- Keeps fingers out of the roller chains along one side of a conveyor table, where people can reach it. Datum: the side sheet's inner face, the roller axis and the table's middle.
- Chains come to 42.5 mm from the face and 28.5 mm below the axis. Roller tubes start 54 mm from the face.
- Between them run 26 mm hubs, 76.2 mm apart, the first 1028.7 mm from the middle. Rollers drop in from above.
- A 2.3 mm screwed cover closes the top. It comes down to 12 mm below the axis; its M6 screws are at axis height, at -838, -457, -76, 305 and 686 mm.
- Two rivet nuts for a reflector, 9 mm thick, stick 9 mm out of the side sheet at -997 and -973 mm, 35 mm below the axis.
- Guard from -1060 mm, where a separate 2.3 mm plate is welded on to close the trough's end, to 700 mm, which is inside the fence; beyond that lies the drive chain.
- 25 a year.

Everything here is a matter of millimetres between chain and roller, so thin sheet is the answer: 2.3 mm mild steel, laser cut and bent once into an L, then welded to the side sheet along its lower edge.

The upright wall stands 46 mm from the side sheet, 3.5 mm outside the chains, and its outer face with the cover on still clears the roller tubes by 3.4 mm. The floor passes 3.4 mm under the chains.

The wall rises to 12 mm above the axis, so it laps the cover by 24 mm. Twenty-three slots, 29 mm wide and open at the top, let the rollers drop in and then close round the hubs with 1.5 mm of air. Five holes for M6 rivet nuts, midway between slots, take the cover's screws, because this sheet is too thin to tap.

Two notches in the floor's edge clear the rivet nuts in the side.

The part in CadQuery (millimetres):

```python
"""Chain trough, placed as on the table: x = 0 is the side sheet's outer face, its inner face is x = -3.04 and the rollers lie toward -x; y = 0 is the table's middle, and the roller axis is at z = 820."""

import cadquery as cq


def grid(us, vs):
    return [(u, v) for u in us for v in vs]


def pair(half, about=0):
    return (about - half, about + half)


def row(first, pitch, count):
    return [first + k * pitch for k in range(count)]


def spread(pitch, count, about=0):
    return row(about - pitch * (count - 1) / 2, pitch, count)


T2 = 2.28
T3 = 3.04
RIVET = 9
LINK = 12.7  # chain ISO 606 08B-1: the rollers stand whole links apart, and a loop joins each to the next
TABLE_L = 2120
TABLE_AXLE_Z = 820
TABLE_PITCH = 6 * LINK
TABLE_ROLLERS = 28
EYE_HALF = 12
TABLE_EYE = (985, 785)
CHAIN_ROOM = 46
TROUGH_Z, TROUGH_X = pair(33, TABLE_AXLE_Z), -T3 - CHAIN_ROOM - T2  # a trough and its cover shut the table's chains in: their middles, and the face where they lap
TROUGH_Y, TROUGH_LAP, HUB_SLOT = (-TABLE_L / 2, 700), 12, 29  # it ends inside the fence, short of the gearmotor's chain and screws
TROUGH_BOLTS = grid(spread(5 * TABLE_PITCH, 5, -TABLE_PITCH), [TABLE_AXLE_Z])
BEND = 2.5  # inner radius

low, top = TROUGH_Z[0] - T2 / 2, TABLE_AXLE_Z + TROUGH_LAP

# the folded sheet
trough = (
    cq.Workplane("XZ", origin=(0, TROUGH_Y[0], 0))
    .moveTo(TROUGH_X, top)
    .lineTo(TROUGH_X, low + T2 + BEND)
    .tangentArcPoint((TROUGH_X + T2 + BEND, low), relative=False)
    .lineTo(-T3, low)
    .lineTo(-T3, low + T2)
    .lineTo(TROUGH_X + T2 + BEND, low + T2)
    .tangentArcPoint((TROUGH_X + T2, low + T2 + BEND), relative=False)
    .lineTo(TROUGH_X + T2, top)
    .close()
    .extrude(TROUGH_Y[0] - TROUGH_Y[1])
)

# Those of trough and cover close round the rollers' hubs.
trough = (
    trough.copyWorkplane(cq.Workplane("YZ", origin=(TROUGH_X, 0, 0)))
    .pushPoints(grid(spread(TABLE_PITCH, TABLE_ROLLERS), [top]))
    .slot2D(2 * TROUGH_LAP + HUB_SLOT, HUB_SLOT, 90)
    .cutBlind(T2)
    .pushPoints(TROUGH_BOLTS)
    .circle(RIVET / 2)
    .cutBlind(T2)
)

# for the reflector's rivet nuts
trough = (
    trough.copyWorkplane(cq.Workplane("XY", origin=(0, 0, low)))
    .pushPoints(grid([-T3], pair(EYE_HALF, -TABLE_EYE[0])))
    .slot2D(28, 13)
    .cutBlind(T2)
)

result = trough
```
